Needed: 600 a year of the fixed end fitting for a vacuum bellows in a pneumatic gate drive. Measure back from the bonnet's lower face, and sideways from the stem's axis.

- Bonnet: 38 mm bore, four M5 threads at ±27, ±27. The joint must seal to 1e-7 mbar at 90 °C and come apart for service.
- Edge-welded stainless bellows, 52 mm outside and 35 mm inside, starting 8 mm back. It is welded on at its rim.
- A 30 mm stem passes through and swings up to 0.5 mm sideways.
- Frame plates stand 70 mm apart on two sides.
- Between them and the bellows, two arms ride on the stem. They are 54 mm apart and 42 mm wide, and their tips come up to 7.4 mm back.
- On the other two sides lie covers, their inner faces 67 mm apart. Each is held here by one M3 countersunk screw, 3.6 mm back and 14.5 mm to the right of the axis, seen from outside with the bonnet on top.
- Inside is vacuum, outside is air with some grease.

The fitting has to weld to a stainless bellows and stay clean in vacuum, so it is 304, milled on both faces.

The plate is 69 x 67 mm. It clears the frame by 0.5 mm a side and supports both covers directly. Seven millimetres of thickness leave about 2 mm of metal on each side of the M3 cover threads, and keep the plate 0.4 mm clear of the arms. A further 1 mm land, 52 mm across, lifts the bellows' weld edge off the plate and makes up the 8 mm.

A 37.9 mm pilot, 2 mm long, centres the fitting in the bonnet. Round it runs a face groove, 42 mm inside, 3.4 wide and 1.9 deep. A 2.5 mm cord is squeezed 24% in it.

The bore matches the bellows at 35 mm, which leaves the swinging stem 2 mm. The four screw holes lie outside the seal, in air.

CAD program (CadQuery, mm):

```python
"""Bellows flange."""

import cadquery as cq

THICK = 70  # over the outer faces of the two covers
PLAY = 0.1
PORT = 9.73  # ISO 7-1 Rp1/8 pipe thread, not used on this part
CORE = {3: 2.5, 5: 4.2, 6: 5, 8: 6.8, 10: 8.5, PORT: 8.8}
CLEAR = {3: 3.4, 5: 5.5, 6: 6.4, 8: 9}
CHIP_ROOM = 2.5
STEM_HOLE = 38
PLATE_W, PLATE_T, LIP, PILOT_L = 69, 7, 1, 2
PLATE_SCREWS = (27, 27)
PLATE_GROOVE_ID, PLATE_GROOVE_W, GLAND = 42, 3.4, 1.9  # for a cord of 2.5
BELLOWS_OD = 52
BELLOWS_ID = 35
M3_THREAD = 6
COVER_T = 1.5
COVER_SCREW = (73.4, 14.5)
COVER_HOLE = 4
CYL_X = -261
CYL_L = 107
HEAD_X = CYL_X + CYL_L
COVER_X = HEAD_X / 2
INNER_T = THICK - 2 * COVER_T


def four(x, y):
    return [(x, y), (-x, y), (-x, -y), (x, -y)]


def level(z):
    return cq.Workplane("XY", origin=(0, 0, z))


def side(direction):
    """The side face towards +Y (1) or -Y (-1); its second coordinate is Z."""
    return cq.Workplane(
        cq.Plane(
            origin=(0, direction * INNER_T / 2, 0),
            xDir=(-direction, 0, 0),
            normal=(0, direction, 0),
        )
    )


def cover_thread(body, face, at):
    return (
        body.copyWorkplane(face)
        .pushPoints([at])
        .cskHole(3, COVER_HOLE, 90, depth=M3_THREAD)
        .copyWorkplane(face)
        .pushPoints([at])
        .hole(CORE[3], M3_THREAD + CHIP_ROOM)
    )


plate = (
    level(-PLATE_T)
    .box(PLATE_W, INNER_T, PLATE_T, centered=(True, True, False))
    .copyWorkplane(level(-PLATE_T - LIP))
    .circle(BELLOWS_OD / 2)
    .extrude(LIP)
    .copyWorkplane(level(0))
    .circle((STEM_HOLE - PLAY) / 2)
    .extrude(PILOT_L)
    .copyWorkplane(level(PILOT_L))
    .hole(BELLOWS_ID, PILOT_L + PLATE_T + LIP)
    .copyWorkplane(level(0))
    .pushPoints(four(*PLATE_SCREWS))
    .hole(CLEAR[5], PLATE_T)
    .copyWorkplane(level(0))
    .circle(PLATE_GROOVE_ID / 2 + PLATE_GROOVE_W)
    .circle(PLATE_GROOVE_ID / 2)
    .cutBlind(-GLAND)
)
for direction in (1, -1):
    plate = cover_thread(plate, side(direction), (COVER_SCREW[1], COVER_X + COVER_SCREW[0]))

result = plate
```
